A robot's 0.9 kg camera head, out in rain and knocked against door frames, needs a housing for a zoom camera of 44 x 69 x 48 mm, a pan motor and a board, all on one inner chassis. From the pan axis at the underside (x right, y forward, z up), the turntable below needs a 33 mm opening and M2.5 at (±10, -23) and (±14, 21.5); the chassis has feet at (±28, -44) and (-28, 8). The front, y=29, has the lens at x=-12, z=46 (its barrel, 36 mm across, stands 10 mm out of the camera's body and ends at y=26, behind the wall), two 14 mm lamps at x=19, z=32 and 56, and a frame on M2.5 at x=±33.5, z=16 and 66; a side cover meets x=-37 on M2.5 at y=-71.4 and 25.4, z=3.6 and 78.4; a cable clip's M2.5 enter the top at (-28, -8) and (0, -8); an M6 lamp and vent pass the rear at x=28, z=67 and 57. 250 a year.

The chassis goes in as one loaded unit, so one whole side must be open. That makes the shell a box without a left wall, milled from 6061-T6 plate almost wholly from that side.

It is 76 mm wide, 104 mm long and 82 mm high. Its walls are 2.5 mm thick, and 2 mm on the right, because its weight hangs at the end of an arm. 2.5 mm is still five turns of an M2.5 thread, so frame and turntable screw straight into the walls.

The pocket's corners have a radius of 9.5 mm. A long cutter can follow that, and the metal left in the corners holds the cover's four screws without added bosses.

The front has a 32 mm hole for the lens and two of 14.2 mm for the lamps. The rear has a shallow recess, 18 x 13 mm.

The model, in build123d:

```python
"""Head shell."""

from typing import NamedTuple
from build123d import *

HEAD_X = 39
HEAD_Y = (-75, 29)
HEAD_H = 82
HEAD_WALL = 2.5
BEZEL_T = 6
LENS_AT = (-12, 46)
HEAD_LAMPS = ((19, 32), (19, 56))
PILOT_AT = (28, 67)
VENT_AT = (PILOT_AT[0], PILOT_AT[1] - 10)
THREADS = {2: (0.4, 2.4, 3.8, 3.5, 1.5), 2.5: (0.45, 2.9, 4.5, 4.7, 2), 3: (0.5, 3.4, 5.5, 5.7, 2.5), 4: (0.7, 4.5, 7, 7.6, 3), 5: (0.8, 5.5, 8.5, 9.5, 4),
           6: (1, 6.6, 10, 10.5, 5), 8: (1.25, 9, 13, 14, 6), 2.9: (1.3, 3.4, 5.5, 5.5, 2.5)}
CAP = "ISO4762"
BUTTON = "ISO7380"
SUNK = "ISO10642"
TAPPING = "TAPPING"
CUT = Mode.SUBTRACT
HERE = Location()
WAYS = {"+X": (1, 0, 0), "-X": (-1, 0, 0), "+Y": (0, 1, 0), "-Y": (0, -1, 0), "+Z": (0, 0, 1), "-Z": (0, 0, -1)}


def grid(us, vs):
    return [(u, v) for u in us for v in vs]


def facing(way, level, at=(0, 0)):
    """A place whose z points along way. at is (y, z), (x, z) or (x, y) on the plane across that axis."""
    origin = {"X": (level, *at), "Y": (at[0], level, at[1]), "Z": (*at, level)}[way[1]]
    return Location(Plane(origin, x_dir=(0, 1, 0) if way[1] == "X" else (1, 0, 0), z_dir=WAYS[way]))


def seats(way, level, points):
    return [facing(way, level, at) for at in points]


def outline(*corners):
    """A sketch through corners (u, v) or (u, v, radius)."""
    with BuildSketch() as sketch:
        with BuildLine():
            Polyline(*[c[:2] for c in corners], close=True)
        make_face()
        for u, v, radius in (c for c in corners if len(c) > 2):
            fillet(sketch.vertices().sort_by_distance((u, v, 0))[0], radius)
    return sketch.sketch


def panel(u0, u1, v0, v1, radius=0):
    return outline(*[(u, v, radius) if radius else (u, v) for u, v in ((u0, v0), (u1, v0), (u1, v1), (u0, v1))])


def rounds(diameter, *centres):
    with BuildSketch() as sketch:
        with Locations(*(centres or [(0, 0)])):
            Circle(diameter / 2)
    return sketch.sketch


def prism(sketch, axis, start, end, mode=Mode.ADD, taper=0):
    """Extrudes a sketch along an axis, from one level to another."""
    place = facing("-Y" if axis == "Y" else "+" + axis, start)
    way = Vector(WAYS[("+" if end > start else "-") + axis])
    faces = [face if face.normal_at().dot(way) > 0 else -face for face in sketch.moved(place).faces()]
    return extrude(faces, abs(end - start), dir=way, taper=taper, mode=mode)


def disc(diameter, axis, start, end, *centres, mode=Mode.ADD):
    return prism(rounds(diameter, *centres), axis, start, end, mode)


def turned(*profile, at=(HERE,), mode=Mode.ADD, edge=0.3):
    """Revolves a profile of (diameter, z) or (diameter, z, radius); square outside corners get a lead-in of edge."""
    points = [Vector(p[0] / 2, p[1]) for p in profile]
    sense = sum(a.cross(b).Z for a, b in zip(points, points[1:] + points[:1]))
    corners = []
    for k, here in enumerate(points):
        back, on = points[k - 1] - here, points[(k + 1) % len(points)] - here
        square = abs(back.dot(on)) < 1e-6 and on.cross(back).Z * sense > 0 and min(back.length, on.length) > 3 * edge
        if edge and square and here.X and len(profile[k]) == 2 and mode == Mode.ADD:
            corners += [tuple(here + leg.normalized() * edge)[:2] for leg in (back, on)]
        else:
            corners.append((here.X, here.Y, *profile[k][2:]))
    solid = revolve(outline(*corners).moved(Location(Plane.XZ)).faces(), Axis.Z, mode=Mode.PRIVATE).solid()
    add([solid.moved(place) for place in at], mode=mode)


class Screws(NamedTuple):
    """A set of like screws. Each seat is where a head bears; grip is what the screw passes before its thread bites."""
    kind: str
    d: float
    length: float
    grip: float
    seats: list

    def seen_from(self, place):
        return self._replace(seats=[place.inverse() * seat for seat in self.seats])

    def on(self, *places):
        return self._replace(seats=[place * seat for place in places for seat in self.seats])


def clearance(screws, sink=0):
    """Clearance holes, countersunk for such heads, or counterbored by sink."""
    hole, head = THREADS[screws.d][1], 2.24 * screws.d
    if screws.kind == SUNK:
        top = [(0, 0), (head, 0), (hole, (hole - head) / 2)]
    elif sink:
        head = THREADS[screws.d][2 if screws.kind == CAP else 3] + 0.5
        top = [(0, sink), (head, sink), (head, 0), (hole, 0)]
    else:
        top = [(0, 0), (hole, 0)]
    turned(*top, (hole, -screws.grip), (0, -screws.grip), at=screws.seats, mode=CUT)


def tapped(screws, through=0):
    """Tapped holes, blind with room under the tip or through so much; pilot holes for screws that cut their own thread."""
    d, pitch, start = screws.d, THREADS[screws.d][0], -screws.grip
    if screws.kind == TAPPING:
        d, through = 2.3, through or screws.length - screws.grip + 1
    end = -screws.length - 1.6 * pitch
    floor = [(d, start - through), (0, start - through)] if through else [(d, end), (d - pitch, end), (d - pitch, end - 1.7 * pitch), (0, end - 1.7 * pitch - 0.3 * (d - pitch))]
    turned((0, start), (d, start), *floor, at=screws.seats, mode=CUT)


PAN_SCREWS = Screws(CAP, 2.5, 6, 3.5, seats("-Z", -3.5, grid((-10, 10), [-23]) + grid((-14, 14), [21.5])))
CHASSIS_FEET = [(-28, -44), (28, -44), (-28, 8)]
CHASSIS_SCREWS = Screws(TAPPING, 2.9, 9.5, HEAD_WALL, seats("-Z", 0, CHASSIS_FEET))
HEAD_COVER_SCREWS = Screws(SUNK, 2.5, 6, 2, seats("-X", -HEAD_X, grid((HEAD_Y[0] + 3.6, HEAD_Y[1] - 3.6), (3.6, HEAD_H - 3.6))))
BEZEL_SCREWS = Screws(SUNK, 2.5, 10, BEZEL_T, seats("+Y", HEAD_Y[1] + BEZEL_T, grid((-33.5, 33.5), (16, 66))))
CLIP_SCREWS = Screws(BUTTON, 2.5, 5, 2.5, seats("+Z", HEAD_H + 2.5, grid((-28, 0), [-8])))


def head_side():
    return panel(*HEAD_Y, 0, HEAD_H, 3)


(back, front), wall = HEAD_Y, HEAD_WALL
with BuildPart() as shell:
    prism(head_side(), "X", 2 - HEAD_X, HEAD_X)
    prism(panel(back + wall, front - wall, wall, HEAD_H - wall, 9.5), "X", -HEAD_X, HEAD_X - 2, CUT)
    disc(32, "Y", front - wall, front, LENS_AT, mode=CUT)
    disc(14.2, "Y", front - wall, front, *HEAD_LAMPS, mode=CUT)
    disc(6, "Y", back, back + wall, PILOT_AT, VENT_AT, mode=CUT)
    prism(panel(-9, 9, 62, 75, 2.2), "Y", back, back + 1, CUT)
    disc(33, "Z", 0, wall, mode=CUT)
    for screws in (BEZEL_SCREWS, CLIP_SCREWS):
        tapped(screws, through=wall)
    tapped(PAN_SCREWS, through=6)
    tapped(HEAD_COVER_SCREWS)
    clearance(CHASSIS_SCREWS)

result = shell.part
```
